This bulkhead stands across a small aircraft's body ahead of the wing. It ties the skin to the structure that carries wing, landing gear and parachute. 120 a year; petrol may splash it.

In mm, x from the middle, z from the floor:
- Skin's inside: 230.8 wide, z = 142.3 to 389.1, a superellipse with exponent 2.3 above mid-height and 2.6 below. A seam strip needs the top 4 mm.
- Tank passing through: 150 wide, z = 167 to 255, corners R22.
- Tenons: side plates at x = ±(88 to 94), z = 212 to 238 and 266 to 292; cradle 50 wide, z = 153 to 157; shelf 60 wide, z = 331 to 337; bearers at x = ±(101 to 108), z = 258 to 264.
- Tank stop: M4 screws at (±87, 187), 245 N forward in all.
- Leads pass near the top, a vent hose above the tank.
- Worst load: 1380 N upward from side plates and cradle, in a hard landing on the nose skid; the parachute's opening puts 910 N downward on it.

A flat bulkhead full of slots suits laser-cut birch plywood: light, easily glued, and its slots locate the neighbours during assembly. It is 6 mm thick and sealed against petrol.

If the four side-plate tenons alone took the 1380 N, each would bear on 6 × 6 mm: 1380 / 144 = 9.6 MPa. The cradle's wide tenon and the glue relieve them further.

The slots have 0.2 mm of play in all, the cradle's 0.4 mm in height, and the outline leaves 0.1 mm for glue at the skin. The tank's window is 2 mm larger all round. A second window, 140 × 46 mm, passes the vent hose and saves weight; 15 mm of wood remains between the two. Leads use a third, 96 × 24 mm, above the shelf. The top is cut flat at about z = 385 for the seam strip. Two 5.5 mm holes take pronged M4 nuts for the tank stop.

CAD program (OpenSCAD, mm):

```openscad
// Front frame, drawn lying flat: y is the height from the floor, and z runs forward through the thickness from the rear face.

$fn = 96;

SIDES = [1, -1];  // left, right
FAR = 2000;
BOND = 0.1;  // glue line under the skins
SHELL = 2;
FULLNESS = [2.3, 2.6];  // of the pod's section, above and below its widest line
POD = [  // station, half width, top, bottom
    [-25, 48, 326, 213], [0, 65, 343, 198], [30, 78, 356, 185], [100, 95, 371, 165], [220, 109, 384, 148],
    [370, 118, 392, 140], [520, 119, 395, 140], [670, 111, 393, 153], [820, 91, 387, 197], [970, 64, 377, 256],
    [1100, 47, 369, 286], [1220, 40, 366, 295], [1320, 38, 365, 299], [1430, 35, 364, 303]];
STRIP_ROOM = 6;
PLY = 6;
FRONT_FRAME_Y = 345;
PLAY = 0.2;  // in a mortise
LEG_PLATE_Z = 153;
LEG_PLATE_T = 4;
LEG_TENON = 50;
CHEEK_X = 88;
CHEEK_TENONS = [[212, 238], [266, 292]];
SHELF_Z = 331;
SHELF_TENON = 60;
BEARER_Z = 258;
BEARER_TENON = [101, 108];
TANK_Z = [167, 255];
TANK_W = 150;
TANK_R = 22;
YOKE_Z = [180, 194];
YOKE_SCREWS = [for (side = SIDES) [side * 87, (YOKE_Z[0] + YOKE_Z[1]) / 2]];

// A rectangle between limits.
module window(x, y, radius = 0) {
    translate([min(x), min(y)])
        if (radius > 0)
            offset(r = radius) offset(delta = -radius)
                square([max(x) - min(x), max(y) - min(y)]);
        else
            square([max(x) - min(x), max(y) - min(y)]);
}

module holes(centres, d) {
    for (centre = centres) translate(centre) circle(d = d);
}

function both(size) = [-size / 2, size / 2];

function wider(limits, by) = [min(limits) - by, max(limits) + by];

function values(row) = [row[1], row[2], row[3]];

function rate(rows, k) = (values(rows[k + 1]) - values(rows[k])) / (rows[k + 1][0] - rows[k][0]);

function slope(rows, k) =
    k == 0 ? rate(rows, 0) :
    k == len(rows) - 1 ? rate(rows, k - 1) :
    let (a = rate(rows, k - 1), b = rate(rows, k))
    [for (j = [0:2]) a[j] * b[j] > 0 ? 2 * a[j] * b[j] / (a[j] + b[j]) : 0];

// The values at a station, on curves through the rows that never overshoot them.
function faired(rows, at) =
    let (
        k = min(max(len([for (row = rows) if (row[0] <= at) 1]) - 1, 0), len(rows) - 2),
        step = rows[k + 1][0] - rows[k][0],
        t = (at - rows[k][0]) / step
    )
    hermite(values(rows[k]), values(rows[k + 1]), step * slope(rows, k), step * slope(rows, k + 1), t);

// A cubic from a to b, with the slopes p and q at its ends.
function hermite(a, b, p, q, t) =
    (1 + 2 * t) * pow(1 - t, 2) * a + t * pow(1 - t, 2) * p
    + t * t * (3 - 2 * t) * b + t * t * (t - 1) * q;

// A closed cubic spline through the points, with its seam at the first.
// The first four points set the slope at the seam.
function spline(points, steps = 12) =
    let (
        n = len(points),
        decay = sqrt(3) - 2,  // of a point's influence on the slopes, from one point to the next
        weights = [for (k = [0:n - 1]) pow(decay, min(k, n - k))],
        chords = [for (i = [0:n - 1]) points[(i + 1) % n] - points[(i + n - 1) % n]],
        smooth = [for (i = [0:n - 1])
            sqrt(3) / 2 * (weights * [for (k = [0:n - 1]) chords[(i + k) % n]])],
        seam = (-11 * points[0] + 18 * points[1] - 9 * points[2] + 2 * points[3]) / 6,
        slopes = [for (i = [0:n])
            smooth[i % n] + (seam - smooth[0]) * (pow(decay, i) + pow(decay, n - i))]
    )
    [for (i = [0:n - 1], j = [0:steps - 1])
        hermite(points[i], points[(i + 1) % n], slopes[i], slopes[i + 1], j / steps)];

// Half width, top and bottom at a station, so far under the surface.
function body_row(rows, y, inset = 0) =
    let (
        here = faired(rows, y),
        before = faired(rows, y - 1),
        after = faired(rows, y + 1),
        way = [1, 1, -1]
    )
    [for (j = [0:2]) here[j] - way[j] * inset * sqrt(1 + pow((after[j] - before[j]) / 2, 2))];

// Points [x, z] round a section of the fuselage.
function oval(half, top, bottom, fullness = FULLNESS, count = 32) =
    let (mid = (top + bottom) / 2)
    [for (k = [0:count - 1])
        let (
            c = -cos(k * 360 / count),
            s = -sin(k * 360 / count),
            n = fullness[s < 0 ? 1 : 0],
            r = pow(pow(abs(c), n) + pow(abs(s), n), -1 / n)
        )
        [half * r * c, mid + (top - mid) * r * s]];

// The largest flat plate that fits in the pod there.
module frame_outline(y, thickness = PLY) {
    a = body_row(POD, y, SHELL + BOND);
    b = body_row(POD, y + thickness, SHELL + BOND);
    polygon(spline(oval(min(a[0], b[0]), min(a[1], b[1]), max(a[2], b[2]))));
}

module mortise(x, z) {
    window(wider(x, PLAY / 2), wider(z, PLAY / 2));
}

// A flat on a frame's top, which passes under the spine strip.
module strip_room(y) {
    window(both(FAR), [min([for (at = [y, y + PLY]) body_row(POD, at, STRIP_ROOM)[1]]), FAR]);
}

module cheek_mortises(tenons) {
    for (side = SIDES, tenon = tenons)
        mortise([side * CHEEK_X, side * (CHEEK_X + PLY)], tenon);
}

// The leg plate's mortise, and the leads' window.
module wing_box_windows(y) {
    mortise(both(LEG_TENON), [LEG_PLATE_Z, LEG_PLATE_Z + LEG_PLATE_T + 0.2]);
    window([-48, 48], [344, 368], 10);
    strip_room(y);
}

linear_extrude(height = PLY)
    difference() {
        frame_outline(FRONT_FRAME_Y);
        wing_box_windows(FRONT_FRAME_Y);
        cheek_mortises(CHEEK_TENONS);
        window(wider(both(TANK_W), 2), wider(TANK_Z, 2), TANK_R + 2);
        holes(YOKE_SCREWS, 5.5);
        for (side = SIDES)
            mortise(side * BEARER_TENON, [BEARER_Z, BEARER_Z + PLY]);
        window([-70, 70], [272, 318], 14);
        mortise(both(SHELF_TENON), [SHELF_Z, SHELF_Z + PLY]);
    }
```
